A robot gripper's mounting plates are bolted through hollow aluminium rails, 80 mm across flats with 4 mm walls, which are welded into a frame. Each M8 bolt passes right through a rail and is tightened to 8 kN. A part is needed at every bolt, 600 a year, that keeps the rail's walls from being drawn together and stays in place when the bolt is out.

Without support, 8 kN would pull the rail's thin faces inward and the bolt would lose its tension. A tube between both faces carries the squeeze instead.

The bore is 9 mm, the usual clearance for M8. The outside is 14 mm, which leaves 90 mm² of metal and a stress of 8,000 / 90 = 89 MPa. Welding softens this alloy at the ends, to a yield strength of about 110 MPa, so the bolt's tension should not be raised much above the given value. A bare M8 nut bears on a ring of only 11.6 mm outside, or 42 mm², and would press into the soft end with 8,000 / 42 = 190 MPa. A steel washer, 16 mm wide and 1.6 mm thick, must therefore lie under each nut and spread the load over the whole end.

At 80 mm the sleeve is exactly as long as the rail is deep. Its ends lie flush with both faces, where they are welded in. The beads are then ground flush, so that plate and washer lie flat. The same 6061 as the rail welds to it without trouble. Sawn tube needs no further machining, which suits 600 pieces a year.

The model, in CadQuery:

```python
"""Rail sleeve."""

import cadquery as cq

CLEAR = {3: 3.4, 4: 4.5, 5: 5.5, 6: 6.6, 8: 9, 10: 11, 12: 13.5, 16: 17.5, 20: 22, 24: 26}

RAIL = 80
CRUSH_D = 14  # sleeves welded through the tubes take the bolts' squeeze
length = RAIL

result = (
    cq.Workplane("XY")
    .circle(CRUSH_D / 2)
    .circle(CLEAR[8] / 2)
    .extrude(length)
)
```
